Each robot stands on eight welded feet, and each foot needs something to stiffen its sole where the floor anchors pull. Take the outer face of the post and the top of the sole as datums. The post is 150 mm wide and 75 mm high, with a cap above it. The sole is 15 mm thick and 175 mm wide, and runs 72 mm out from the post. Two M16 anchors stand 40 mm out, 50 mm to each side of the middle, with 30 mm washers. A socket must still go over their nuts. In the worst case the arm lifts one foot with 3 kN. The floor is dusty but dry. We need 480 a year.

The anchors bend the sole about the post's face with 3,000 N x 40 mm. The bare plate would see 18 MPa (120,000 / (175 x 15² / 6)), so strength is not the problem. The part is there to stop the sole hinging.

One upright triangle in the middle does that. It is laser-cut from 8 mm S235 and welded to post and sole. It runs 60 mm along the sole, past the anchors' line at 40. It rises 72 mm, which leaves 3 mm below the cap.

At 8 mm thick it leaves 31 mm to each washer, enough for a socket. The inner corner is clipped by 8 mm, so that it passes over the weld between post and sole. Both tips end in an 8 mm blunt edge, because a sharp point would burn away in welding. It is painted with the foot.

The part in OpenSCAD (millimetres):

```openscad
// Foot rib, drawn lying flat: x runs out from the post's face, y up from the sole's top, z through the thickness.

$fn = 96;

foot_rib = [60, 72, 8];  // foot, height, tip
foot_rib_t = 8;

module make_rib(foot, height, tip, t, clip) {
    linear_extrude(height = t)
        polygon([[clip, 0], [foot, 0], [foot, tip], [tip, height], [0, height], [0, clip]]);
}

make_rib(foot_rib[0], foot_rib[1], foot_rib[2], foot_rib_t, foot_rib_t);
```
